Two steel rollers stop conveyor pallets, one on each side of a lever. They share one axle, which is your part.

Lever and rollers all have 8 mm bores. Along the axle, from the left: a roller 8 mm wide, the lever 20 mm, another roller 8 mm. Each roller needs 0.2 mm of play on both of its sides. The rollers are 20 mm across, and pallets touch their rims, so whatever keeps the axle in place must stay well inside that diameter.

Normally a pallet leans on the pair with 226 N while the rollers turn. A rare blow of 3,000 N is shared by both, and a skewed pallet can put 1,000 N on one. Grease is applied at assembly only, and chips are about. Rollers should be replaceable. Yearly quantity is 3,000.

Each roller passes 1,500 N to the axle, 4.2 mm outside the lever. The axle is loose in the lever's bore, so the lever's push is taken as spread over its 20 mm: each half acts 5 mm inside the face, and the bending peaks at mid-lever. It is 1,500 × (4.2 + 5) / 49.5 mm³ = 279 MPa, well below the yield of the hardened steel chosen here, which is over 1,000 MPa. Wear under scant grease matters more, so the pin is C45 hardened to 48 HRC, ground to 7.96 mm and blackened.

It is turned from bar with a flat head at one end, 10 mm across and 1.8 mm thick, well within the rollers' rims.

The other end has a groove 7.6 mm across and 0.9 mm wide for a DIN 471 circlip, which comes off when a roller is changed. The groove starts 37.3 mm from the head: 36 mm for rollers and lever, four plays of 0.2 mm, and a 0.5 mm shim that keeps the turning roller off the circlip. Beyond the groove 1.5 mm of shank remains, with a small chamfer.

CAD program (FreeCAD, mm):

```python
"""Roller pin. Its circlip's groove sets the rollers' end play; it is greased when fitted."""

import FreeCAD as App
import Part
from FreeCAD import Vector

RUN_FIT = 0.04  # off a shaft that turns or slides in a reamed hole
LEVER_W = 20
ROLLER_W = 8
ROLLER_PIN_D = 8
ROLLER_PLAY = 0.2
ROLLER_HEAD_D = 10
PIN_HEAD_T = 1.8
PIN_HEAD_EDGE = 0.4
PIN_END = 1.5
ROLLER_SHIM_T = 0.5
CLIP_GROOVE = 7.6
CLIP_SLOT = 0.9
ROLLER_X = LEVER_W / 2 + ROLLER_PLAY  # inner faces
ROLLER_GRIP = 2 * (ROLLER_X + ROLLER_W + ROLLER_PLAY)
CLIP_Z = ROLLER_GRIP + ROLLER_SHIM_T  # from under the roller pin's head
ROLLER_PIN_L = CLIP_Z + CLIP_SLOT + PIN_END


def half_section(points):
    """The outline of a round piece as (diameter, z), ready to revolve."""
    outline = [Vector(d / 2, 0, z) for d, z in points]
    return Part.Face(Part.makePolygon(outline + outline[:1]))


def pin_head(d):
    return [(d - 2 * PIN_HEAD_EDGE, -PIN_HEAD_T), (d, PIN_HEAD_EDGE - PIN_HEAD_T), (d, 0)]


shank = ROLLER_PIN_D - RUN_FIT
groove = [(shank, CLIP_Z), (CLIP_GROOVE, CLIP_Z), (CLIP_GROOVE, CLIP_Z + CLIP_SLOT), (shank, CLIP_Z + CLIP_SLOT)]
end = [(shank, ROLLER_PIN_L - PIN_HEAD_EDGE), (shank - 2 * PIN_HEAD_EDGE, ROLLER_PIN_L), (0, ROLLER_PIN_L)]
section = half_section([(0, -PIN_HEAD_T), *pin_head(ROLLER_HEAD_D), (shank, 0), *groove, *end])
pin = section.revolve(Vector(0, 0, 0), Vector(0, 0, 1), 360)

result = pin
Part.show(result)
```
